A welding machine's hollow bed is closed at one end by this part, which also carries the terminal for the welding return.

Measured from the centre of the opening:
- The opening is 84 mm across. Four M4 threads surround it at 49 mm radius, at top, bottom and both sides.
- A live copper bar, 4 mm wide and 24 mm tall, passes through the centre. It needs at least 5 mm of air to any metal here.
- An insulating block, 44 mm wide and 78 mm tall, holds the bar. It is bolted to the outer face by two M6 screws, 29 mm above and below centre, with nuts inside.
- A tug on the cable can reach 200 N.
- It must come off for access to the cables. Yearly need: 60.

I use a flat disc, laser-cut from 3 mm S235 and blackened. A straight tug of 200 N puts about 50 N on each M4 screw.

The disc is 110 mm across. That leaves 3.75 mm of metal outside the four 4.5 mm screw holes, and overlaps the opening by 13 mm all round.

The window for the live bar is 16 mm wide and 38 mm tall, with 4 mm corner radii. It leaves 6 mm of air at the bar's sides and 7 mm above and below, and the insulating block covers it. Two 6.6 mm holes take the block's screws. They start 6.7 mm beyond the window's ends, so the nuts bear on solid plate. All features are cut in one pass, and nothing needs bending or threading.

The part in CadQuery (millimetres):

```python
"""Round cover."""

import cadquery as cq

COVER_D, COVER_T, COVER_SCREW_R = 110, 3, 49
COVER_WINDOW = (16, 38)
INSULATOR_SCREW_Z = 29
CLEARANCE = {3: 3.4, 4: 4.5, 5: 5.5, 6: 6.6, 8: 9, 10: 11}

window = (
    cq.Workplane("XY")
    .rect(*COVER_WINDOW)
    .extrude(COVER_T)
    .edges("|Z")
    .fillet(4)
)

cover = (
    cq.Workplane("XY")
    .circle(COVER_D / 2)
    .extrude(COVER_T)
    .cut(window)
)

cover = (
    cover.cut(
        cq.Workplane("XY")
        .polarArray(COVER_SCREW_R, 0, 360, 4)
        .circle(CLEARANCE[4] / 2)
        .extrude(COVER_T)
    )
    .cut(
        cq.Workplane("XY")
        .pushPoints([(0, -INSULATOR_SCREW_Z), (0, INSULATOR_SCREW_Z)])
        .circle(CLEARANCE[6] / 2)
        .extrude(COVER_T)
    )
)

result = cover
```
